Please design the link between a toy robot's elbow servo and its fist.

Origin: level with the fist's flat top, under the middle of the servo's tail; x across the servo, y along its output, z up toward it. The servo's tail face is at z 7.7. It is 20 mm wide in x, and its corner faces lie at y ±11.5. Each is 4.3 mm square; beside them the servo stands out by 2 mm or more. Screws of 1.6 mm enter those faces at x ±8, z 9.7, from both sides. The fist takes two 2 mm screws from above, at x ±3.9, y −1.5, with heads 3.8 mm across and 1.7 high. They are driven before the servo goes in.

When a punch is blocked hard enough for the servo's clutch to slip, the knuckles push 22 N along x, 34 mm below the servo's screws. Dry indoor use; 60,000 a year.

The blocked punch gives 22 x 0.034 = 0.75 N m at the servo's screws. They stand 16 mm apart in x, so each of the four takes 0.75 / 0.016 / 2 = 23 N, and 24 N with its share of the push itself, 22 / 4 = 5.5 N at right angles. For a 1.6 mm screw in 1.21 mm sheet that is 12 MPa, which 5052-H32 aluminium bears easily.

The shape is an open box round the servo's tail, stamped from one blank and folded. Two sides end in ears, 4 mm wide, that reach up over the servo's corner faces with 0.05 mm of play and carry the screws. The other two sides are plain walls that stop 0.2 mm short of the servo. The corners are left open by 0.3 mm, so nothing needs joining.

The base has two 2.3 mm clearance holes for the fist's screws. Between it and the servo 6.5 mm stay free, and the heads need 1.7.

The part in OpenSCAD (millimetres):

```openscad
// Wrist bracket.

$fn = 96;

SERVO_HALF = 10;
SERVO_R = 2;
COVER_FACE = -10.8;
TOP_FACE = 12.2;
SCREW_IN = 2;
CASE_HOLE = 1.7;
CLEAR = 2.3;
SHEET = 1.21;
BEND_R = SHEET;
SETBACK = SHEET + BEND_R;
CORNER_GAP = 0.3;
EAR_GAP = 0.05;
EAR_OUT = (TOP_FACE - COVER_FACE) / 2 + EAR_GAP + SHEET;  // half the width over the ears
WRIST_L = 7.7;
WRIST_SCREWS = [[-1.5, 3.9], [-1.5, -3.9]];

EAR = 2 * SCREW_IN;
WEB_HALF = EAR_OUT - SETBACK;
eps = 0.01;

// A quarter bend along x, from the web up into a flange; its ends run into both sheets by eps.
module bend(half) {
    step = 90 / 24;
    translate([0, -SETBACK, SETBACK])
        rotate([90, 0, 90])
            linear_extrude(2 * half, center = true)
                polygon([
                    [-eps, -SETBACK],
                    for (k = [0:24]) SETBACK * [sin(k * step), -cos(k * step)],
                    [SETBACK, eps],
                    [BEND_R, eps],
                    for (k = [24:-1:0]) BEND_R * [sin(k * step), -cos(k * step)],
                    [-eps, -BEND_R]
                ]);
}

// A flange on the side that faces way, with its outer face at a distance from the middle; its panel is the 2D child.
module flange(way, at, half) {
    rotate([0, 0, way - 90])
        translate([0, at, 0]) {
            bend(half);
            rotate([90, 0, 0])
                linear_extrude(SHEET)
                    children();
        }
}

// A flange with an ear at each end, for two corner screws of a servo that lies high above the web.
module eared(half, high) {
    difference() {
        offset(r = -0.6) offset(delta = 0.6)
            union() {
                translate([-half, SETBACK])
                    square([2 * half, high - 0.2 - SETBACK]);
                for (s = [1, -1])
                    translate([s * (half - SCREW_IN), 0]) {
                        translate([-EAR / 2, SETBACK])
                            square([EAR, high + EAR - SERVO_R - SETBACK]);
                        translate([0, high + EAR - SERVO_R])
                            circle(SERVO_R);
                    }
            }
        for (s = [1, -1])
            translate([s * (half - SCREW_IN), high + SCREW_IN])
                circle(d = CASE_HOLE);
    }
}

// An open box on a servo's tail; x across the servo, y along its output.
module tail_box(length, holes) {
    half = SERVO_HALF - SETBACK;
    side = EAR_OUT - SHEET - CORNER_GAP;

    linear_extrude(SHEET)
        difference() {
            square([2 * half, 2 * WEB_HALF], center = true);
            for (p = holes)
                translate(p)
                    circle(d = CLEAR);
        }

    for (way = [0, 180])
        flange(way, SERVO_HALF, WEB_HALF)
            translate([-side, SETBACK])
                square([2 * side, length - 0.2 - SETBACK]);

    for (way = [90, 270])
        flange(way, EAR_OUT, half)
            eared(SERVO_HALF, length);
}

module wrist_bracket() {
    tail_box(WRIST_L, [for (p = WRIST_SCREWS) [p[1], p[0]]]);
}

wrist_bracket();
```
